Hoses from a crawler's drive motor meet the machine's own hoses at this part, which turns each line through a right angle and takes the pull of the machine's hoses. All ports are to ISO 9974-1: seen from the drive's axis, a working line M33 × 2 at 300 bar lies 85 mm below and another 90 mm above, a control line M14 × 1.5 lies 25 mm below and a drain M22 × 1.5 lies 30 mm above, with hoses 38, 14 and 22 mm thick, whose ends have hexagons of 41, 19 and 27 mm. The back rests on a steel plate with two tapped M12 holes, 53 mm below and 58 mm above the axis and 25 mm outboard of the ports' line; the motor's hoses enter opposite this plate and the machine's from inboard; left and right track units are mirror images, and 60 are needed a year in all.

Four right-angle passages in a row fit in one straight bar. I saw 76.2 mm square S355 to 250 mm and drill two neighbouring faces. Each port is 43 mm deep, 5 mm past the bar's middle, so the two holes of a line meet and need no cross drilling or plugs.

Round a 33 mm working thread, at least 14 mm of wall remain, beside the screw heads' counterbores, which puts the hoop stress at 300 bar near 55 MPa. Spot faces 12 mm wider than each hose take in the hexagons' corners and give the studs a flat to seal on. The ports stand 55 to 60 mm apart, which leaves room for a spanner.

Both faces carry the same ports and the same counterbored M12 holes. Turned by 90 degrees, the block therefore fits the mirrored unit, and the shop makes one part instead of two. The screw heads sink 13 mm, out of the way of the hoses.

The model, in CadQuery:

```python
"""Port block. Four elbows in one bar, from the motor's hoses to the host's. Both faces are drilled alike, so that it fits either unit."""

import cadquery as cq

M12_HOLE = 13.5
M12_SINK = (20, 13)
VALVE_BLOCK = (216, 190, 70)
WORK, DRAIN, PILOT = (33, 2, 18, 41, 38), (22, 1.5, 14, 27, 22), (14, 1.5, 11, 19, 14)
LINES = ((WORK, -VALVE_BLOCK[0] / 2, -85), (PILOT, 0, -25), (WORK, VALVE_BLOCK[0] / 2, 90), (DRAIN, 70, 30))
SPOT_ROOM, SPOT_DEPTH = 12, 1  # spot faces are so much wider than the hose
PORT_BAR = 76.2
PORT_LENGTH = 250
PORT_DEPTH = 43
PORT_BOLT_X = 25
PORT_BOLTS = (-53, 58)


def port_faces(z):
    """Two faces of the port block that meet at an edge, at height z; the x of each points away from that edge."""
    return [
        cq.Workplane(cq.Plane((0, -PORT_BAR / 2, z), (1, 0, 0), (0, -1, 0))),
        cq.Workplane(cq.Plane((-PORT_BAR / 2, 0, z), (0, 1, 0), (-1, 0, 0))),
    ]


block = cq.Workplane("XY").box(PORT_BAR, PORT_BAR, PORT_LENGTH)

for (d, pitch, length, _, hose), _, height in LINES:
    for face in port_faces(height):
        block = (
            block.copyWorkplane(face)
            .pushPoints([(0, 0)])
            .hole(d - pitch, PORT_DEPTH)
            .pushPoints([(0, 0)])
            .cboreHole(d, hose + SPOT_ROOM, SPOT_DEPTH, length + 3)
        )

for z in PORT_BOLTS:
    for face in port_faces(z):
        block = (
            block.copyWorkplane(face)
            .pushPoints([(PORT_BOLT_X, 0)])
            .cboreHole(M12_HOLE, M12_SINK[0], M12_SINK[1])
        )

result = block
```
